The tank of a floor-standing chiller drains through a hose to a valve low on its left side. This pipe joins the two, round the condenser. Positions in mm: left of the machine's centre, forward of it, above the base.

- Valve socket: axis at 285 forward, 20 up, pointing left. Its 19.1 bore takes the pipe from 291 to 297 left.
- Support: a 2 mm plate at 270 to 272 left, with a 19.15 hole on that axis.
- Hose nozzle: 19 outside, 16 bore, pointing up from (229, 125, 96).
- Condenser: its casing reaches 201.5 left and back to 205 forward. Its tube bends overhang to 227 left, from 40 up.
- Foam 9 thick goes round the pipe.
- Liquid: glycol-water or ethanol, -30 to 35 °C, under a 1 m column. It must run out by gravity.
- The valve's lever, swung out, is pushed with 22 N at 434 left.
- 500 a year.

The socket points left and the nozzle up, with 160 mm between them from front to back. One tube with two right-angle bends makes that path without a joint on the way. It is 304, 19 x 1.2 mm, which fits the socket and butts against the nozzle for welding.

From the socket the pipe turns back and stays level, 20 mm above the base, so it has no sag, and only a few millilitres stay in it. Its top is at 29.5 mm and passes under the condenser's tube bends at 40, with room for the 9 mm foam. Only behind the condenser does it turn up.

Both bends have a radius of 38 mm, two diameters. The first straight is 30 mm long: 6 mm enter the socket, and the support plate still sits on straight tube.

The 1 m column is only 0.1 bar. The lever's 22 N acts 162 mm outside the support plate. If the pipe took it alone, it would see 22 x 162 / 281 mm³ = 13 MPa there.

The model, in build123d:

```python
"""Drain pipe, in its place in the machine: x to the right of the centre, y to the back, z up from the floor. The base is at z = 110."""

from math import cos, radians, sin
from build123d import *

HALF_W = 315
Z_TANK_SHELF = 815
TANK_Y = -15
TANK_R = 255
FLOOR_T = 2
FOAM_T = 25
Z_FLOOR = Z_TANK_SHELF + FOAM_T + FLOOR_T
SOCKET_L = 28
SOCKET_LAP = 6
Z_INLET = 1115
Z_OUTLET = 762
OUTLET_PROUD = 18
DRAIN_Y, Z_DRAIN, DRAIN_PROUD = -285, 130, 4
PIPE_D = 19
PIPE_WALL = 1.2
PIPE_BEND = 38
TAIL_L = 62
RETURN_ANGLE = 50
DRAIN = (-205, -125)
PUMP = (40, 20)
PUMP_NOZZLE = (55, 90)
Y = Vector(0, 1, 0)
Z = Vector(0, 0, 1)


def polar(r, angle, z=0):
    return Vector(r * cos(radians(angle)), r * sin(radians(angle)), z)


def on_tank(r, angle, z):
    return polar(r, angle, z) + Y * TANK_Y


SUPPLY_END, DRAIN_END = [HALF_W + proud - SOCKET_L + SOCKET_LAP for proud in (OUTLET_PROUD, DRAIN_PROUD)]
DRAIN_X = -DRAIN_END + 30 + PIPE_BEND
PIPE = (PIPE_D, PIPE_WALL, PIPE_BEND)
SUPPLY_TIP, DRAIN_TIP = Vector(PUMP[0], PUMP[1] + PUMP_NOZZLE[1] + 5, Z_OUTLET), Vector(DRAIN_X, DRAIN[1], Z_DRAIN + 2 * PIPE_BEND + TAIL_L)
TAILS = [(Vector(*DRAIN, Z_FLOOR), -Z), (on_tank(TANK_R - 4, RETURN_ANGLE, Z_INLET), polar(1, RETURN_ANGLE)), (SUPPLY_TIP + Y * TAIL_L, -Y), (DRAIN_TIP - Z * TAIL_L, Z)]
DRAIN_PIPE = ([(-DRAIN_END, DRAIN_Y, Z_DRAIN), (DRAIN_X, DRAIN_Y, Z_DRAIN), (DRAIN_X, DRAIN[1], Z_DRAIN), TAILS[3][0]], *PIPE)


def route(points, radius):
    with BuildLine() as line:
        FilletPolyline(*points, radius=radius) if len(points) > 2 else Line(*points)
    return line.wire()


def pipe(points, d, wall, radius):
    """A tube through corner points; without a wall, a rod."""
    path = route(points, radius)
    with BuildPart() as part:
        with BuildSketch(Plane(path @ 0, z_dir=path % 0)):
            Circle(d / 2)
            if wall:
                Circle(d / 2 - wall, mode=Mode.SUBTRACT)
        sweep(path=path)
    return part.part


result = pipe(*DRAIN_PIPE)
```
